An industrial robot turns on its base through more than a full turn, so its end stop has to shift sideways before it holds. This part is the piece that shifts.
- It runs in a straight iron groove, 68 mm wide, 56 deep and 328 long. A 25.4 mm plate closes the groove, with a slot 30 mm wide over its middle.
- A hardened round peg, 50 mm thick, crosses above with its axis 118 mm over the groove's floor. It pushes the part either way and must not be lifted. It points outward from the robot's axis, which lies 282 mm from the groove's middle line, and swings about it: it stands 5° off square to the groove when the crush begins, and 16° when it ends.
- A steel tube, 31.75 mm across and 92 long, lies on the floor at each end of the groove. The part moves 66 mm freely from the middle, then crushes one tube to 34 mm. Allow 42 mm of width and height for the folds.
- Force along the groove: 167 kN.
- A lid lies 146 mm above the floor. The groove is greased.
- 300 a year.

The part needs a broad foot in the groove and a narrow horn through the slot. I mill it from a block of 42CrMo4 and harden it to 40 HRC, which yields at about 1100 MPa.

The foot is 67.7 × 55.8 mm and 80 long, a running fit under the plate. Each end has a pocket 44 mm wide, 44 high and 34 deep. The crushed tube fits inside it, so the foot can run right to the groove's end. A 12 mm web between the pockets does the crushing. Half the web, 66 mm of travel and the 92 mm tube make up half the groove's 328 mm.

The horn is 28 mm thick, 1 mm clear on each side of the slot. Along the travel it tapers from 80 mm at the foot to 28 mm at a height of 109. The 167 kN bends it along the groove with about 480 MPa, near 97 mm up. The peg stands up to 16° askew, so it also pushes sideways, with 167 kN × tan 16° = 48 kN. Together they bend the horn with about 680 MPa at one corner, near 89 mm up, and with about 820 MPa if the peg rubs with a friction of 0.15. That is still below 1100 MPa. The slanted peg first bears on the horn's outer edge and dents it, so check both for damage when the tube is renewed. Above 109 mm its faces are upright, so the peg meets no slope that could lift it. It ends at 128 mm.

The model, in CadQuery:

```python
"""Stop slider."""

import cadquery as cq

SLIDER, SLIDER_LENGTH, SLIDER_DEPTH, SLIDER_HORN, SLIDER_TIP, SLIDER_KNEE, SLIDER_HEIGHT = 68, 80, 56, 28, 28, 109, 128  # above its knee the horn is upright, so that it doesn't lift the peg
SLIDER_ROOM, SLIDER_WEB = 44, 12  # each tube folds up in a room in the slider's foot, against the web between the two

SLIDER_FOOT = SLIDER - 0.3, SLIDER_DEPTH - 0.2


def slider_blank():
    half = [(SLIDER_LENGTH / 2, 0), (SLIDER_LENGTH / 2, SLIDER_FOOT[1]), (SLIDER_TIP / 2, SLIDER_KNEE), (SLIDER_TIP / 2, SLIDER_HEIGHT)]
    return (
        cq.Workplane("XZ")
        .polyline(half + [(-x, z) for x, z in half[::-1]])
        .close()
        .extrude(SLIDER_FOOT[0] / 2, both=True)
        .edges("|Y")
        .filter(lambda e: abs(e.Center().z - SLIDER_KNEE) < 0.1)
        .fillet(12)
        .edges("|Y")
        .filter(lambda e: abs(e.Center().z - SLIDER_KNEE) > 5)
        .fillet(2)
    )


slider_flanks = (
    cq.Workplane("XY", origin=(0, 0, SLIDER_FOOT[1]))
    .pushPoints([(0, way * (SLIDER_HORN + SLIDER) / 2) for way in (1, -1)])
    .rect(SLIDER_LENGTH + 30, SLIDER)
    .extrude(110)
)

slider_rooms = (
    cq.Workplane("XY", origin=(0, 0, -0.5))
    .pushPoints([(way * (SLIDER_WEB + SLIDER_ROOM + 2) / 2, 0) for way in (1, -1)])
    .rect(SLIDER_ROOM + 2, SLIDER_ROOM)
    .extrude(SLIDER_ROOM + 0.5)
    .edges("|Z")
    .fillet(6)
)

result = slider_blank().cut(slider_flanks).cut(slider_rooms)
```
